In a 220 V, 400 Hz spindle motor the enamelled coils lie in twelve steel slots. This part keeps the wires of one slot off the steel.

- Slot, with radii from the motor's axis: floor at 21 mm, 9.1 mm wide; sides straight, each leaning 15°, down to 5.4 mm wide at 14.1 mm. The corners are rounded to 1.2 mm.
- The core is 75 mm long. The coils run straight for 2 mm beyond each end and must stay off the slot's edge.
- Forty 0.8 mm wires enter from the bore side, and need 20 mm² of copper in a 48 mm² slot.
- A separate wedge then closes the mouth. Its legs lie inside this part, out to 17.6 mm radius, and must overlap it.
- Heat: the motor trips at 130 °C in the winding. Varnish is baked in afterwards.
- 36,000 are needed a year.

The liner has to insulate at 130 °C, survive the varnish oven and leave the slot to the copper. Aramid paper does this at 0.2 mm. The strip measures about 19 mm round the slot, so it takes 19 x 0.2 = 3.8 mm² of the 48 mm².

It is cut as a plain strip and folded hot into an open U that follows the floor and both sides. The folds match the slot's 1.2 mm corners, so the paper lies against the steel and no wire is pushed into a hollow behind it.

The legs stop at 15.3 mm radius, on the straight part of the sides. That leaves the whole mouth open for the wires, and the wedge's legs still overlap the liner by 17.6 - 15.3 = 2.3 mm.

The length is 75 + 2 x 2 = 79 mm. The paper therefore covers the sharp end edges of the slot, where a taut coil would rub.

The model, in build123d:

```python
"""Slot liner."""

from math import cos, radians, tan
from build123d import *

CORE_L = 75
SLOTS = 12
TOOTH = 2.1
SLOT_IN = 14.1
SLOT_OUT = 21
SLOT_R = 1.2
LINER = 0.2
CUFF = 2


def slope(angle):
    return tan(radians(angle))


SLOT_LEAN = 180 / SLOTS
LINER_EDGE = SLOT_IN + SLOT_R


def slot_flank(r, inset=0):
    """Half the width of a stator slot at r, between parallel-sided teeth."""
    return r * slope(SLOT_LEAN) - (TOOTH / 2 + inset) / cos(radians(SLOT_LEAN))


def slot_section(inset=0, mouth_inset=0):
    near, far = [(r, slot_flank(r, inset)) for r in (SLOT_IN + mouth_inset, SLOT_OUT - inset)]
    with BuildSketch() as slot:
        Polygon((near[0], -near[1]), (far[0], -far[1]), far, near, align=None)
        fillet(slot.vertices(), SLOT_R - inset)
    return slot.sketch


with BuildPart() as liner:
    with BuildSketch(Plane.XY.offset(-CUFF)):
        add(slot_section())
        add(slot_section(LINER), mode=Mode.SUBTRACT)
        split(bisect_by=Plane.YZ.offset(LINER_EDGE), keep=Keep.TOP)
    extrude(amount=CORE_L + 2 * CUFF)

result = liner.part
```
